Lid of a robot vacuum's dust container; the user opens it to tip out dust and change the filter. Sizes are x across, y to the rear and z up, from the robot's centre on the floor.

- Opening: x -14 to 68.5, y 44 to 114. A 1.3 mm ledge round it is at z 61.2; the container's top is at z 63, and the lid must lie flush. Below the ledge the opening's wall reaches down to z 55.2.
- Hinge seats: 3.3 mm wide, open above, at y 36.5, z 59. They lie outside x -6.3 and 58.3, each 3.3 mm long, and are capped later. Between them is a trough, y 32.2 to 41.5 and down to z 54.7; from there to the opening the container's top is sunk to z 61.2.
- The lid swings 94°.
- A finger well lies behind the opening, x 33 to 57, from y 116.5.
- Filter: 66 x 38 x 13 mm, upright, centred on y 79, top at z 54.2. Closing the lid must push its front face to x 52.45, against a foam gasket.
- Airtight at 5 kPa below ambient. It stays shut by itself.
- 50,000 a year.

The lid has to seal, and also to clamp the filter, so one ABS moulding does both.

The plate is 1.8 mm thick and fills the recess flush. A skirt under it, 2.1 mm inside the opening's wall, carries a 3 mm band of foam. The foam is squeezed by 0.9 mm, which seals the lid and holds it shut by friction. The suction presses with about 30 N. The bare plate would sag by about half a millimetre, and the skirt stiffens it.

Two fingers, 1.5 mm thick, reach down to z 49.2 at y 59 and 99. Their slanted tips push the filter sideways by up to 3 mm as the lid closes, and then hold it at x 52.45.

Pins of 3 mm at both ends drop into the seats from above. The edge between them is rounded about the hinge with a 4 mm radius, so it turns without rising above the top. An 18 mm wide tab reaches over the finger well.

Left and right of the hinge, the lid's front edge at y 43 swings forward as it rises. With a square edge, its lower corner would run 0.6 mm into the recess's edge at y 42.7, which is more than the pins' play, and the lid would jam after about 5°. So the underside of that edge is bevelled on both sides of the hinge and round the two front corners: 1 mm back at the bottom, running out to nothing at the top. That leaves about 0.25 mm of clearance at the tightest point, and doesn't touch the skirt or its foam. The bevelled edge no longer rests on the ledge, but the lid still does along the hinge, at the sides and at the rear.

The mould parts through the pins, so it needs no slide.

The part in FreeCAD (millimetres):

```python
"""Container lid."""

import math
import FreeCAD as App
import Part
from FreeCAD import Vector

DRAFT = 0.6
BIN_Z = (14.4, 61, 63)
THROAT = (-14, 68.5, 44, 114)
THROAT_FOOT = 55.2
SEAL_GAP = 2.1
LID_HINGE = (36.5, 59)
LID_BARREL = (-6, 58)
LID_UNDER = 61.2
LID_TAB = (36, 54)
LID_BEVEL = 29  # degrees; it sets the underside 1 mm back
FILTER = (66, 38, 13)
FILTER_X = 52.45
FILTER_Y = 79


def rect(x0, x1, y0, y1, r, z):
    """A rectangular wire at height z, with corners of radius r."""
    if not r:
        return Part.makePolygon([Vector(x0, y0, z), Vector(x1, y0, z), Vector(x1, y1, z),
                                 Vector(x0, y1, z), Vector(x0, y0, z)])
    k = r * (1 - math.sqrt(0.5))
    sides = [
        (Vector(x0 + r, y0, z), Vector(x1 - r, y0, z)),
        (Vector(x1, y0 + r, z), Vector(x1, y1 - r, z)),
        (Vector(x1 - r, y1, z), Vector(x0 + r, y1, z)),
        (Vector(x0, y1 - r, z), Vector(x0, y0 + r, z)),
    ]
    middles = [Vector(x1 - k, y0 + k, z), Vector(x1 - k, y1 - k, z),
               Vector(x0 + k, y1 - k, z), Vector(x0 + k, y0 + k, z)]
    edges = []
    for i in range(4):
        edges.append(Part.LineSegment(*sides[i]).toShape())
        edges.append(Part.Arc(sides[i][1], middles[i], sides[(i + 1) % 4][0]).toShape())
    return Part.Wire(edges)


def prism(x0, x1, y0, y1, r, start, end, draft=DRAFT):
    """A rectangular prism from z = start to end; draft narrows it toward the end."""
    base = rect(x0, x1, y0, y1, r, start)
    if not draft:
        return Part.Face(base).extrude(Vector(0, 0, end - start))
    s = abs(end - start) * math.tan(math.radians(draft))
    tip = rect(x0 + s, x1 - s, y0 + s, y1 - s, r - s if r else 0, end)
    return Part.makeLoft([base, tip], True, True)


def throat_prism(grow, start, end, draft=DRAFT):
    x0, x1, y0, y1 = THROAT
    return prism(x0 - grow, x1 + grow, y0 - grow, y1 + grow, max(3 + grow, 0.5), start, end, draft)


BIN_FLOOR = BIN_Z[0] + 1.8

(hinge_y, hinge_z), (a, b), top = LID_HINGE, LID_BARREL, BIN_Z[2]
r, rim = top - hinge_z, BIN_FLOOR + FILTER[1]
finger = [(FILTER_X - 8, LID_UNDER), (FILTER_X + 0.08, LID_UNDER), (FILTER_X, rim - 1.4),
          (FILTER_X - 3, rim - 5), (FILTER_X - 7.8, rim - 5)]

c, d = LID_TAB
lid = throat_prism(1, LID_UNDER, top, 0).multiFuse([
    prism(a, b, hinge_y, THROAT[2], 0, LID_UNDER, top, 0),
    prism(c, d, THROAT[3] - 2, THROAT[3] + 6, 1, LID_UNDER, top, 0),
]).removeSplitter()

# beside the hinge the front edge swings forward as it rises; bevelled underneath, it clears the recess
x0, x1, front, _ = THROAT
lid = lid.cut(prism(x0 - 2, a, front - 2, front + 4, 0, LID_UNDER, top, 0))
lid = lid.cut(prism(b, x1 + 2, front - 2, front + 4, 0, LID_UNDER, top, 0))
lid = lid.fuse(prism(x0 - 1, x1 + 1, front - 1, FILTER_Y, 4, top, LID_UNDER, LID_BEVEL)).removeSplitter()

along_x = Vector(1, 0, 0)
barrel = Part.makeCylinder(r, b - a, Vector(a, hinge_y, hinge_z), along_x)
barrel = barrel.common(Part.makeBox(b - a, r + 1, r + 1, Vector(a, hinge_y - r - 1, hinge_z)))
barrel = barrel.cut(Part.makeCylinder(LID_UNDER - hinge_z, b - a - 4, Vector(a + 2, hinge_y, hinge_z), along_x))
lid = lid.fuse(barrel).removeSplitter()

for x, way in ((a, 1), (b, -1)):
    p0 = Vector(x, hinge_y - 2.5, hinge_z)
    p1 = Vector(x, hinge_y + 2.5, hinge_z)
    p2 = Vector(x, hinge_y + 2.5, top)
    p3 = Vector(x, hinge_y, top)
    cheek = Part.Face(Part.Wire([
        Part.Arc(p0, Vector(x, hinge_y, hinge_z - 2.5), p1).toShape(),
        Part.LineSegment(p1, p2).toShape(),
        Part.LineSegment(p2, p3).toShape(),
        Part.LineSegment(p3, p0).toShape(),
    ])).extrude(Vector(2 * way, 0, 0))
    lid = lid.fuse(cheek).removeSplitter()
    pin = Part.makeCylinder(1.5, 3.2, Vector(x, hinge_y, hinge_z), Vector(-way, 0, 0))
    lid = lid.fuse(pin).removeSplitter()

# carries the seal
seal_rim = throat_prism(0.03 - SEAL_GAP, LID_UNDER, THROAT_FOOT + 0.6)
seal_rim = seal_rim.cut(throat_prism(-1.3 - SEAL_GAP, LID_UNDER, THROAT_FOOT + 0.6, -DRAFT))
lid = lid.fuse(seal_rim).removeSplitter()

for y in (FILTER_Y - 20, FILTER_Y + 20):  # these cam the filter onto its gasket
    points = [Vector(px, y - 2, pz) for px, pz in finger]
    blade = Part.Face(Part.makePolygon(points + points[:1])).extrude(Vector(0, 4, 0))
    blade = blade.common(prism(-100, 100, y - 0.75, y + 0.75, 0, LID_UNDER, rim - 6))
    lid = lid.fuse(blade).removeSplitter()

result = lid
Part.show(result)
```
